This is the fixed foot of a floor-standing robot arm, made 2,500 times a year, which passes 5.2 kNm of tilting and 4.2 kNm of twist from the first axis into four M20 bolts. Measured from that axis and the mounting face, the bolts stand at 135 ahead and 170 behind, 130 to each side; the reducer's output rests at height 210 (pilot 200, twelve M12 on 160), its 270 mm case hangs down to 228, and the turning column begins at 262. Cables enter through a panel of 186 × 216 at the rear, 225 from the axis, and a stop lever pivots at one side, 156 out and 70 up, between two 20 mm pins at height 198 and 75 to either side. A dog on the column pushes this lever; it sweeps round the drum, 156 to 172 from the axis and down to height 238. The column's mastering pin finds a notch in the rim, 146 out and 130° clockwise from ahead, seen from above. A floor plate of 316 × 3 closes the foot from below, and an M8 earth stud stands at its side. Weight is no drawback here.

Since the foot never moves, I use cast iron: stiff, cheap to sand cast, and its weight steadies the machine.

The shape is a drum 318 across at the bottom, with walls of 14 mm. A deck inside, 22 mm thick under the screw heads, takes the reducer's output. Above the deck the drum is 278 inside, which leaves 4 mm round the reducer's case, and its rim, thinned to 11 mm to let the dog pass, ends at 258, 4 mm under the column. A box at the rear opens the drum for the cable panel.

Tilting sideways loads each bolt with 5,200 / (2 × 0.26) = 10 kN, but the arm turns, and over a corner one bolt takes 5,200 / 4 × √(1 / 0.13² + 1 / 0.1525²) = 13 kN, still little for M20. That bends the 18 mm flange over the 28 mm from bolt to drum, on a width of about 96: 13,000 × 28 / (96 × 18² / 6) = 70 MPa. Common grey iron breaks at 250, so the flange is enough. A closed drum would see about 6 MPa; even if the rear opening halved its section modulus, that would be 12.

Two cast bosses hold the stop pins, 34 mm deep. The casting is machined from both ends, then lying on its side; the panel's six M5 threads are cut from the rear.

The part in FreeCAD (millimetres):

```python
"""Base."""

import math
import FreeCAD as App
import Part
from FreeCAD import Vector

STOCK = 3  # machining stock on castings
DRAFT = 1.5
LEAD_IN = 0.5
DOWEL_GRIP = 0.02  # by which the hole of a pressed dowel is reamed under size
PITCH = {3: 0.5, 4: 0.7, 5: 0.8, 6: 1, 8: 1.25, 10: 1.5, 12: 1.75, 16: 2, 20: 2.5}
CLEAR = {3: 3.4, 4: 4.5, 5: 5.5, 6: 6.6, 8: 9, 10: 11, 12: 13.5, 16: 17.5, 20: 22}
X, Y, Z = Vector(1, 0, 0), Vector(0, 1, 0), Vector(0, 0, 1)
MIDDLE = ((0, 0),)
NOTCH_DEPTH = 1
GAUGE_1_R = 146
GAUGE_1_TURN = -130
STOP_D = 20
STOP_IN = 34
BUFFER_D = 40
DOG_FACE = 156
DOG_T = 15
DOG_FOOT = 238
DRAG_PIVOT = 70
DRAG_PINS = (75, 128)
GEAR_1_OUT_D, GEAR_1_OUT_Z = 200, 52
GEAR_1_OUT_PCD, GEAR_1_OUT_COUNT, GEAR_1_OUT_M = 160, 12, 12
PILOT = 3  # depth to which the reducer's output enters the deck
BASE_BOLTS = ((135, 130), (135, -130), (-170, 130), (-170, -130))
BASE_FRONT, BASE_BACK, BASE_HALF, BASE_FLANGE = 165, -225, 163, 18
DRUM_R, DRUM_TOP, DRUM_WALL = 159, 258, 14
COLUMN_FOOT = 262
DECK_Z, DECK_WALL = COLUMN_FOOT - GEAR_1_OUT_Z, 22
BOX_HALF, BOX_TOP = 103, 250
PANEL_Z = 128
WINDOW_SIZE = (150, 180)
WINDOW_R = 12
PANEL_SCREWS = [(u, v) for u in (-84, 84) for v in (-90, 0, 90)]
FLOOR_D, FLOOR_T, FLOOR_PCD = 316, 3, 302


def circle_of(pcd, count, start=0.5):
    """Points on a pitch circle; start is in pitches."""
    return [(pcd / 2 * math.cos(a), pcd / 2 * math.sin(a)) for a in (math.tau * (k + start) / count for k in range(count))]


def face(origin, way):
    """A face that looks along way. On upright faces the second coordinate points up."""
    x_dir = X if abs(way.z) > 0.5 else Z.cross(way)
    return App.Placement(Vector(*origin), App.Rotation(x_dir, way.cross(x_dir), way, "ZXY"))


def offset(plane, distance):
    return App.Placement(plane.multVec(Vector(0, 0, distance)), plane.Rotation)


def behind(plane, depth):
    """The other face of a wall."""
    return offset(plane, -depth) * App.Placement(Vector(0, 0, 0), App.Rotation(X, 180))


def polygon(points):
    """A closed wire through (x, y) points; a third number rounds that corner."""
    count = len(points)
    flat = [Vector(p[0], p[1], 0) for p in points]
    corners = []
    for i, p in enumerate(points):
        r = p[2] if len(p) > 2 else 0
        if not r:
            corners.append((flat[i],))
            continue
        a = (flat[i - 1] - flat[i]).normalize()
        b = (flat[(i + 1) % count] - flat[i]).normalize()
        half = a.getAngle(b) / 2
        reach = r / math.tan(half)
        middle = flat[i] + (a + b).normalize() * (r / math.sin(half) - r)
        corners.append((flat[i] + a * reach, middle, flat[i] + b * reach))
    edges = []
    for i, corner in enumerate(corners):
        if len(corner) == 3:
            edges.append(Part.Arc(*corner).toShape())
        edges.append(Part.LineSegment(corner[-1], corners[(i + 1) % count][0]).toShape())
    return Part.Wire(edges)


def rounded(w, h, r=0, at=(0, 0)):
    u, v = at
    return polygon([(u - w / 2, v - h / 2, r), (u + w / 2, v - h / 2, r), (u + w / 2, v + h / 2, r), (u - w / 2, v + h / 2, r)])


def rod(plane, d, z0, z1, at=MIDDLE):
    way = plane.Rotation.multVec(Z)
    return [Part.makeCylinder(d / 2, z1 - z0, plane.multVec(Vector(u, v, z0)), way) for u, v in at]


def prism(plane, outline, z0, z1):
    flat = Part.Face(outline.transformed(offset(plane, z0).toMatrix()))
    return flat.extrude(plane.Rotation.multVec(Z) * (z1 - z0))


def boss(plane, w, h, r, up):
    """A cast pad that tapers away from the parting plane."""
    s = 2 * up * math.tan(math.radians(DRAFT))
    foot = rounded(w, h, r).transformed(plane.toMatrix())
    top = rounded(w - s, h - s, r).transformed(offset(plane, up).toMatrix())
    return Part.makeLoft([foot, top], True, True)


def spin(plane, profile):
    """Revolves (radius, z) points about the plane's z; a third number rounds that corner."""
    upright = plane * App.Placement(Vector(0, 0, 0), App.Rotation(X, 90))
    half = Part.Face(polygon(profile).transformed(upright.toMatrix()))
    return half.revolve(plane.Base, plane.Rotation.multVec(Z), 360)


def tap_drill(m):
    return round(m - PITCH[m] + 0.01, 1)


def drilled(plane, d, depth, at=MIDDLE):
    return rod(plane, d, -depth, 0, at)


def spotted(plane, d, over, at=MIDDLE):
    """A counterbore or spot face whose floor is the plane."""
    return rod(plane, d, 0, over, at)


def seat(plane, d, depth):
    """An H7 bore with a lead-in."""
    lead_in = Part.makeCone(d / 2, d / 2 + LEAD_IN, LEAD_IN, plane.multVec(Vector(0, 0, -LEAD_IN)), plane.Rotation.multVec(Z))
    return drilled(plane, d, depth) + [lead_in]


def tapped(plane, m, depth, at=MIDDLE):
    return drilled(plane, m, depth, at) + rod(plane, tap_drill(m), -depth - 2 * PITCH[m], -depth, at)


def notch(plane, start, end):
    """A mastering notch of 90 degrees between two points of the face."""
    start, end = plane.multVec(Vector(start[0], start[1], 0)), plane.multVec(Vector(end[0], end[1], 0))
    length = (end - start).Length
    way = (end - start).normalize()
    up = plane.Rotation.multVec(Z)
    across = App.Placement(start, App.Rotation(up, way.cross(up), way, "ZXY"))
    depth, size = NOTCH_DEPTH, 2 * NOTCH_DEPTH
    return [prism(across, polygon([(-depth, 0), (depth, -size), (depth, size)]), 0, length)]


def earth_seat(plane, m, over=4):
    """A bare spot face for an earth stud."""
    return spotted(plane, 3 * m, over) + tapped(plane, m, 1.5 * m + 2)


BASE_PLANE = face((0, 0, 0), Z)
BASE_UNDER = face((0, 0, 0), -Z)
BASE_DECK = face((0, 0, DECK_Z), Z)
BASE_RIM = face((0, 0, DRUM_TOP), Z)
BASE_PANEL = face((BASE_BACK, 0, PANEL_Z), -X)
BASE_SEATS = face((0, 0, BASE_FLANGE), Z)
FLOOR_SCREWS = circle_of(FLOOR_PCD, 3, 0)
OUTPUT_SCREWS = circle_of(GEAR_1_OUT_PCD, GEAR_1_OUT_COUNT)
GAUGE_1 = BASE_RIM * App.Placement(Vector(0, 0, 0), App.Rotation(Z, GAUGE_1_TURN))
DRAG_SEAT, DRAG_PIN_SEAT = face((0, -156, DRAG_PIVOT), -Y), face((0, -155, DRAG_PIVOT), -Y)
DRAG_PIN_AT = [(side * DRAG_PINS[0], DRAG_PINS[1]) for side in (1, -1)]
BASE_EARTH = face((-178, -100, 70), -Y)
BASE_CUTS = [
    # mounting face
    prism(BASE_UNDER, rounded(BASE_FRONT - BASE_BACK + 4, 2 * BASE_HALF + 4, 0, ((BASE_FRONT + BASE_BACK) / 2, 0)), 0, STOCK),
    *drilled(BASE_UNDER, FLOOR_D + 1, FLOOR_T + 1),  # floor plate recess
    *tapped(offset(BASE_UNDER, -FLOOR_T - 1), 5, 11, FLOOR_SCREWS),  # floor plate screws
    *drilled(BASE_UNDER, CLEAR[20], BASE_FLANGE + 4, BASE_BOLTS),  # holding-down bolts
    *spotted(BASE_RIM, 316, STOCK + 1),  # rim
    *spotted(offset(BASE_DECK, PILOT), 224, STOCK + 1),  # deck
    *seat(offset(BASE_DECK, PILOT), GEAR_1_OUT_D, PILOT),  # A1 output pilot
    *drilled(BASE_DECK, CLEAR[GEAR_1_OUT_M], DECK_WALL + 3, OUTPUT_SCREWS),  # A1 output screws
    *spotted(BASE_SEATS, 40, 4, BASE_BOLTS),  # bolt seats
    *spotted(behind(BASE_DECK, DECK_WALL), 22, 2, OUTPUT_SCREWS),  # A1 screw seats
    *notch(GAUGE_1, (GAUGE_1_R - 9, 0), (GAUGE_1_R + 9, 0)),
    *spotted(DRAG_SEAT, 32, 3),  # drag lever's seat
    *tapped(DRAG_SEAT, 12, 28),  # drag lever's pivot
    *spotted(DRAG_PIN_SEAT, BUFFER_D + 2, 4, DRAG_PIN_AT),  # buffer seats
    *drilled(DRAG_PIN_SEAT, STOP_D - DOWEL_GRIP, STOP_IN, DRAG_PIN_AT),  # stop pins
    *earth_seat(BASE_EARTH, 8)]
BASE_JIG = [
    *drilled(BASE_DECK, 8.5, DECK_WALL + 3, circle_of(246, 4)),  # fixture holes
    *tapped(BASE_PANEL, 5, 10, PANEL_SCREWS)]  # panel screws


def base_skin():
    back = BASE_BACK - 9
    skin = boss(face(((BASE_FRONT + back) / 2, 0, -STOCK), Z), BASE_FRONT - back, 2 * BASE_HALF, 26, BASE_FLANGE + STOCK + 2)
    skin = skin.makeFillet(4, [e for e in skin.Edges if e.CenterOfMass.z > BASE_FLANGE + 1])
    # the drum's seam lies inside the box
    drum = spin(App.Placement(Vector(0, 0, 0), App.Rotation(Z, 180)),
                [(0, 0), (DRUM_R, 0), (DRUM_R - 4.5, 228, 2), (DRUM_R - 7, 232, 2), (DRUM_R - 7.7, DRUM_TOP + STOCK), (0, DRUM_TOP + STOCK)])
    skin = skin.fuse(drum)
    skin = skin.fuse(boss(face(((back - 99) / 2, 0, -STOCK), Z), -back - 101, 2 * BOX_HALF, 10, BOX_TOP + STOCK))
    skin = skin.removeSplitter()
    skin = skin.cut(spin(BASE_PLANE, [(DRUM_R - 6.5, DOG_FOOT - 4), (DOG_FACE + DOG_T + 5, DOG_FOOT - 4, 3),
                                      (DOG_FACE + DOG_T + 7, DRUM_TOP + 9), (DRUM_R - 8.5, DRUM_TOP + 9)]))  # the dog's way
    for x, z in DRAG_PIN_AT:
        skin = skin.fuse(boss(face((x, -140, 0), Z), 58, 44, 6, DRAG_PIVOT + z + 26))
    return skin.cut(Part.makeBox(20, 400, 320, Vector(BASE_BACK - 20, -200, -20)))


def base_rooms():
    inner, under = DRUM_R - DRUM_WALL, DECK_Z - DECK_WALL - 2
    rooms = spin(BASE_PLANE, [(0, -20), (inner, -20), (inner - 4, under, 12), (40, under, 6), (40, DECK_Z + PILOT + STOCK), (108, DECK_Z + PILOT + STOCK),
                              (112, DECK_Z), (139, DECK_Z, 4), (140.5, DRUM_TOP + 20), (0, DRUM_TOP + 20)])
    rooms = rooms.fuse(prism(BASE_PANEL, rounded(160, 154, 14, (0, -25)), -125, -16))
    rooms = rooms.fuse(prism(BASE_PANEL, rounded(160, 88, 14, (0, 49)), -68, -16))
    rooms = rooms.fuse(prism(BASE_PANEL, rounded(*WINDOW_SIZE, WINDOW_R), -20, 10))
    rooms = rooms.removeSplitter()
    return rooms.cut(spin(DRAG_SEAT, [(0, -23), (14, -23, 5), (30, -6), (0, -6)]))


base = base_skin().cut(base_rooms())
for tool in BASE_CUTS + BASE_JIG:
    base = base.cut(tool)

result = base
Part.show(result)
```
